- Function: branch one welded gas line into two, low down on a gas panel.
- Datum: the point where the axes cross. Weld ends are needed at 15.25 mm along +x, +y and -y.
- Mating parts: tubes, elbows, blocks, outlet glands and another of these parts, all with 6 mm ends; the tubes have a 0.8 mm wall, the glands 0.7 mm. Joints are orbital butt welds, and the welder needs 6 mm of straight end. Each weld takes up 0.07 mm of either end; the 15.25 mm holds after welding.
- Parallel lines are 30.5 mm apart. An elbow on the next line has its weld end 15.25 mm from its own centre.
- The deck lies 9.5 mm below the axes.
- In one position a tube clamp with a 6 mm bore grips a y leg, from 4.15 to 10.15 mm from the centre.
- The gas is nitrogen, between vacuum and 10 bar. Leakage to outside must stay under 1e-9 mbar l/s.
- Make 1,800 a year.

Each leg is half the 30.5 mm line spacing. A tee on one line therefore meets an elbow on the next directly, with one weld and no piece of tube between them. The program draws the legs as they are after welding. Each must be cut 0.07 mm longer, to 15.32 mm from the centre, or the weld pulls the two lines 0.14 mm too close.

The part is milled from solid 316L, so the junction itself has no weld that could leak. One 4.4 mm hole runs through the y legs and a second comes in along x to meet it. Both are straight and open at the ends, so they can be drilled, cleaned and electropolished.

The legs are 6 mm round with a 0.8 mm wall, the same as the tube, so both sides of a weld to it melt alike. At 10 bar that wall sees only 1.0 x 4.4 / (2 x 0.8) = 2.8 MPa.

An 8 mm cube surrounds the crossing and leaves 1.8 mm of wall beside the bores. Its faces are 4 mm from the centre, just clear of the clamp at 4.15 mm. Beyond the cube each leg is straight for 11.25 mm, against the 6 mm that the welder needs.

The part in CadQuery (millimetres):

```python
"""Tee."""

import cadquery as cq

PITCH = 30.5
TUBE_D = 6
TUBE_WALL = 0.8
CUBE, LEG = 8, PITCH / 2
TUBE_BORE = TUBE_D - 2 * TUBE_WALL

branch = LEG
leg = LEG

body = (
    cq.Workplane("XY")
    .box(CUBE, CUBE, CUBE)
    .union(cq.Workplane("YZ").circle(TUBE_D / 2).extrude(branch))
    .union(cq.Workplane("XZ").circle(TUBE_D / 2).extrude(leg, both=True))
    .cut(cq.Workplane("XZ").circle(TUBE_BORE / 2).extrude(leg, both=True))
    .cut(cq.Workplane("YZ").circle(TUBE_BORE / 2).extrude(branch))
)

result = body
```
